Inside the coils of our electron beam column we need a tube that keeps the air out of the beam's path. Heights count from the seat in the column's base, which is earthed and has a 52 mm opening.

The tube stands on that seat in a bore of 60.1 mm. Its upper end enters an equal bore in the valve body, whose floor is at 620 mm. O-rings of 59 × 3 mm sit in grooves in these bores, centred at 12 and 612 mm. Between them, the coil formers leave a bore of 60.2 mm.

The deflection coils are centred at 94 mm and tilt the beam by up to 8.1°. Their fields change within microseconds and must not be damped. Stray electrons hit the bore, and no charge may gather there. Tie rods clamp the column's rings together, but the tube must stay free of that force. Outside it is air at 101 kPa. Yearly need: 12.

A metal tube would carry eddy currents and damp the fast fields, so this one is alumina. Bare alumina would charge up and push the beam aside. Its bore and ends are therefore metallised, and the charge drains into the earthed base. The layer is only 10 microns thick; a metal tube with the same 4 mm wall would be 400 times as thick.

The tube is 60 mm outside and 52 mm inside. At its lower end the tilted beam is 13.4 mm off the axis (94 × tan 8.1°), well within the 26 mm radius. Air pressure gives only about 0.8 MPa of compression (0.101 × 30/4).

At 619.7 mm it is 0.3 mm shorter than the space between the seats, so the tie rods can't squeeze it. Both ends taper to 58.4 mm over 2 mm. They enter the 59 mm O-rings before stretching them, and don't cut them.

It is pressed on a mandrel and fired, then ground outside and on the ends, where it has to fit and seal.

The part in CadQuery (millimetres):

```python
"""Liner tube. Alumina lets the fast fields through. Its bore and ends are metallised 10 microns thick, and it stands on the earthed base, so no charge gathers."""

import cadquery as cq

COLUMN_BASE_T = 30
HOUSING_H = 150
LENS_H = 140
HOUSING_Z = (COLUMN_BASE_T, COLUMN_BASE_T + HOUSING_H + LENS_H)  # round the deflector, round the correctors
LENS_Z = [z + HOUSING_H for z in HOUSING_Z]  # objective, condenser
VALVE_Z = LENS_Z[1] + LENS_H
LINER = (60, 52)
LINER_Z = (10, VALVE_Z + 20)

length = LINER_Z[1] - LINER_Z[0] - 0.3
tube = (
    cq.Workplane("XZ")
    .polyline([
        (LINER[1] / 2, 0),
        (LINER[0] / 2 - 0.8, 0),
        (LINER[0] / 2, 2),
        (LINER[0] / 2, length - 2),
        (LINER[0] / 2 - 0.8, length),
        (LINER[1] / 2, length),
    ])  # its tapers lead into the O-rings
    .close()
    .revolve(360, (0, 0, 0), (0, 1, 0))
)

result = tube
```
